In an adjustable pipette the measured stroke ends when this part, carried by the plunger, lands on a sprung stop ring. A stainless spindle turns to move it up or down. Heights are from the ring's upper face, with the plunger at rest.

- Lower end at 16 mm for 200 µL and 1.6 mm for 20 µL.
- Spindle: M5 × 0.8 thread; below it a 6.6 mm shank whose shoulder is at 24 mm. A clip's underside is at 46.6 mm. Shoulder and clip must stop the travel 0.6 mm beyond each end of the range.
- It is kept from turning by a hexagonal guide, 9.1 mm between flats, whose lower end is at 17.5 mm.
- Ring face: 7.5 mm inside, 12.9 mm outside.
- Thumb load: up to 45 N through the landing face.
- Wiped with 70% ethanol; not autoclaved.
- Yearly need: 3,000.

The thread has to sit high on the spindle while the landing face reaches down to the ring, so the nut is a long sleeve threaded only at its top. At 200 µL it spans from 16 mm to 46 mm, which makes it 30 mm long. The upper 7 mm is threaded M5 × 0.8. The lower 23 mm is bored 6.8 mm and passes over the 6.6 mm shank until the shoulder meets the thread's end.

It is sawn from 9 mm hexagon brass bar and turned, so the guiding flats need no milling. Brass also runs on a stainless thread without seizing. At 20 µL, 14.1 mm of the hexagon is still in its guide.

The end face overlaps the ring on about 26 mm², so 45 N gives 1.7 MPa. The wall is 1.1 mm at the flats, and the same load compresses the sleeve at only 1.3 MPa.

CAD program (FreeCAD, mm):

```python
"""Volume nut, upright, with z = 0 at its lower end: 16 mm above the ring's upper face at 200 µL.

BARREL_TOP and the heights in _Z run from the ends of the pipette's tip cones, 160 mm below that face.
"""

import math

import FreeCAD as App
import Part
from FreeCAD import Vector

SCREW_PITCH = 0.8
STROKE = 20 * SCREW_PITCH
BLOW_OUT = 3
SPARE_TURN = 270  # degrees beyond each end of the range, for calibration
SPARE = SPARE_TURN / 360 * SCREW_PITCH
BARREL_TOP = 157
FLOOR_Z = 209.4
FLOOR_H = 2
SPINDLE_D = 5
NUT_AF, NUT_BORE, NUT_THREAD, E_CLIP_T = 9, 6.8, 7, 0.6
NUT_Z, E_CLIP_Z = BARREL_TOP + BLOW_OUT + STROKE, FLOOR_Z - FLOOR_H - 0.2 - E_CLIP_T
NUT_TOP = E_CLIP_Z - SPARE

length = NUT_TOP - NUT_Z
corner_r = NUT_AF / 2 / math.cos(math.radians(30))
corners = [
    Vector(corner_r * math.cos(math.radians(a)), corner_r * math.sin(math.radians(a)), 0)
    for a in range(0, 360, 60)
]
hexagon = Part.Face(Part.makePolygon(corners + corners[:1]))
nut = hexagon.extrude(Vector(0, 0, length))
nut = nut.cut(Part.makeCylinder(NUT_BORE / 2, length - NUT_THREAD))
nut = nut.cut(Part.makeCylinder(SPINDLE_D / 2, length))

result = nut
Part.show(result)
```
